Your part holds the five contacts of a 16 A, 400 V plug apart, one carrier per plug, 200,000 a year. x counts from the plug's mouth.

You seat at x = 41.5 in a 45 mm bore with a 3 mm wide key at the top, reaching in to 20 mm from the axis. Behind that, stay within 45.3 mm up to x = 64 and 42.9 mm at x = 74.5.

Contacts load from the front, 72° apart. Pin collars are 8 mm (9 mm at the bottom pole) and 2 mm thick, 13.25 mm out. Their tongues, 3.6 mm wide, lie 9.8 to 11.4 mm from the axis and end at x = 69, where you take 30 N of push. Loop springs are 14 mm wide up to x = 47.5, narrowing to 6 at 60.5. Levers turn 90° on 2 × 8.8 mm trunnions at x = 63, 19.7 mm out, pushed outward by about 80 N. Insulated cores arrive from behind, 8.3 mm out; bare ones are up to 4 mm². A 2.9 mm screw on the axis clamps you forward. It bites in the pin plate in front of you, whose 6 mm boss comes in along the axis to x = 50.4. The plate's stops enter the pockets below the pins, and its fingers, 8.6 × 1.6 mm, fill the trunnions' way in up to x = 61.9 and so keep the levers in place.

Lever forces and heat from the terminals call for stiffness, and live parts for flame retardance: PA6 with 30 percent glass, V0.

Five towers stand on a 3 mm base. Each has its own pocket, which draws towards the front, so one mould core can form all five without slides. The pocket follows the spring's outline, wide at the bow and 6.8 mm behind it. Grooves for the trunnions also run in from the front.

At the back of each pocket a slot 1.5 mm deep seats the tongue's tip. There 30 N on 3.6 × 1.6 mm is 5 MPa. The collar recess is 2.2 mm deep, so the tip bears before the collar does.

From behind, a funnel leads the core into a 3.2 mm throat, and a 5 mm socket shrouds the end of its insulation. The ends of the lever's slot stop it at both positions. The screw's head pulls on a 2 mm web in the centre, and a 3.2 mm keyway fits the housing's key.

The model, in build123d:

```python
"""Contact carrier. Five towers, each with a pocket for a pin, its spring and its lever"""

from functools import cache
from math import cos, radians, sin, tan
from build123d import *

CUT, DRAFT, PLAY = Mode.SUBTRACT, 0.6, 0.2
REAR = (1, 0, 0)
PIN_CIRCLE_R, POLES = 26.5 / 2, [180 + 72 * k for k in range(5)]
PHASE, EARTH = (5, 8, 1), (7, 9, 0)  # pin diameter (h11 as plated), collar diameter, x of the tip
CARRIER_X = 41.5
SEAT_R = 22.5
INDEX_W = 3
INDEX_R = 20
COLLAR_L, TONGUE_W, TONGUE_IN, TONGUE_OUT, TONGUE_X = 2, 3.6, 9.8, 11.4, 69
BOW_W = 14
LEG_W = 6
BOW_X = 47.5
TAPER_X = 60.5
CARRIER_R, POCKET_X, CARRIER_END, POCKET_OUT, POCKET_W = 22.4, 67.5, 70, 21.2, 6.8
POCKET_FLOOR = [(2.2, 4), (POCKET_W / 2, 5.8)]
WIRE_R = 8.3
THROAT_D = 3.2
SOCKET_D = 5
SOCKET_END = 74.5
LEVER_X = 63
LEVER_R = 19.7
LEVER_T = 2.4
TRUNNION_D = 2
TRUNNION_L = 8.8
SCREW_X = 52.4
WEB_T = 2
BOSS_R = 3
CONE_X = 64


def lengthwise(y):
    return Plane.XZ.offset(-y)


def turned(profile, start=0, arc=360, mode=Mode.ADD, blend=0):
    """Revolves (x, radius) corners about the plug's axis."""
    with BuildSketch(Plane.XZ.rotated((start, 0, 0))) as section:
        Polygon(*profile, align=None)
        if blend:
            fillet(section.vertices(), blend)
    revolve(section.sketch, Axis.X, arc, mode=mode)


def band(x0, x1, r0, r1, start=0, arc=360, mode=Mode.ADD):
    turned([(x0, r0), (x1, r0), (x1, r1), (x0, r1)], start, arc, mode)


def rod(x0, x1, d, y=0, z=0, taper=0, mode=Mode.ADD):
    with BuildSketch(lengthwise(y)) as section, Locations((0, z)):
        Polygon((x0, 0), (x1, 0), (x1, d / 2 - (x1 - x0) * tan(radians(taper))), (x0, d / 2), align=None)
    revolve(section.sketch, Axis((0, y, z), REAR), mode=mode)


def outline(x, corners, mirrored=True):
    """A face across the axis from (y, z) corners, which are those of one side if it is mirrored."""
    corners = corners + [(-y, z) for y, z in reversed(corners) if mirrored]
    return Face(Wire.make_polygon([(x, y, z) for y, z in corners]))


def bow_plan(margin):
    """What lies within a margin of a spring's bow and tapered legs, seen from outside."""
    side = [(CARRIER_X, BOW_W / 2 + margin + 0.1), (BOW_X, BOW_W / 2 + margin), (TAPER_X + 2, LEG_W / 2 + margin - 0.6)]
    return Solid.extrude(Face(Wire.make_polygon(side + [(x, -y) for x, y in reversed(side)])), (0, 0, 23))


@cache
def carrier_pockets():
    with BuildPart() as pocket:
        groove, half = TRUNNION_L / 2 + 0.35, TRUNNION_D / 2 + 0.3
        extrude(outline(CARRIER_X, [(BOW_W, TONGUE_OUT - 0.3), (BOW_W, LEVER_R - 0.2)]), POCKET_X - CARRIER_X, dir=REAR, taper=DRAFT)  # the bow lifts as it is pressed
        add(bow_plan(PLAY), mode=Mode.INTERSECT)
        extrude(outline(CARRIER_X, [*POCKET_FLOOR, (POCKET_W / 2, POCKET_OUT)]), POCKET_X - CARRIER_X, dir=REAR, taper=DRAFT)
        extrude(outline(CARRIER_X, [(groove, LEVER_R - half), (groove, LEVER_R + half)]), LEVER_X + TRUNNION_D / 2 + 0.1 - CARRIER_X, dir=REAR, taper=DRAFT)
        extrude(outline(POCKET_X, [(TONGUE_W / 2 + 0.1, TONGUE_IN - 0.05), (TONGUE_W / 2 + 0.1, TONGUE_OUT + 0.1)]), TONGUE_X - POCKET_X, dir=REAR)  # bears the tongue's tip, and the push of plugging in
    return [Rot(angle, 0, 0) * pocket.part for angle in POLES]


def pin_places():
    """y, z and sizes of each pin, earth first."""
    return [(-PIN_CIRCLE_R * sin(radians(angle)), PIN_CIRCLE_R * cos(radians(angle)), PHASE if k else EARTH) for k, angle in enumerate(POLES)]


with BuildPart() as tower:
    add(bow_plan(1.5))
    extrude(outline(CARRIER_X, [(2, 0), (5, 6.5), (5, 16), (6.2, 17), (6.2, 23)]), CARRIER_END - CARRIER_X, dir=REAR, taper=DRAFT)
    loft([outline(x, [(w, LEVER_R - 0.9), (w, 24)]) for x, w in [(LEVER_X - LEVER_T / 2, 3.05), (CARRIER_END, 3.15)]], mode=CUT)  # its ends stop the lever
    rod(CARRIER_END, SOCKET_END, SOCKET_D + 2.2, z=WIRE_R, taper=DRAFT)  # socket that shrouds the core's insulation
    with BuildSketch(Plane.XZ), Locations((0, WIRE_R)):  # wire funnel
        Polygon((POCKET_X, 0), (SOCKET_END, 0), (SOCKET_END, SOCKET_D / 2 + 0.05), (CARRIER_END + 1, SOCKET_D / 2), (CARRIER_END - 0.4, THROAT_D / 2), (POCKET_X, THROAT_D / 2), align=None)
    revolve(axis=Axis((0, 0, WIRE_R), REAR), mode=CUT)
with BuildPart() as part:
    band(CARRIER_X, CARRIER_X + 3, 0, SEAT_R)
    for angle in POLES:
        add(tower, rotation=(angle, 0, 0))
    turned([(CARRIER_X, 0), (CARRIER_X, CARRIER_R), (CONE_X, CARRIER_R - 0.25), (SOCKET_END, 21), (SOCKET_END, 0)], mode=Mode.INTERSECT)
    add(carrier_pockets(), mode=CUT)
    for y, z, (_, collar_d, _) in pin_places():
        rod(CARRIER_X, CARRIER_X + COLLAR_L + PLAY, collar_d + PLAY, y, z, mode=CUT)
    turned([(CARRIER_X, 0), (CARRIER_X, BOSS_R + 0.1), (SCREW_X - WEB_T, BOSS_R), (SCREW_X - WEB_T, 1.6), (SCREW_X, 1.6), (SCREW_X, BOSS_R), (CARRIER_END, BOSS_R + 0.2), (CARRIER_END, 0)], mode=CUT)
    extrude(outline(CARRIER_X, [((INDEX_W + PLAY) / 2, z) for z in (INDEX_R - PLAY, SEAT_R)]), 3, dir=REAR, mode=CUT)  # keyway

result = part.part
```
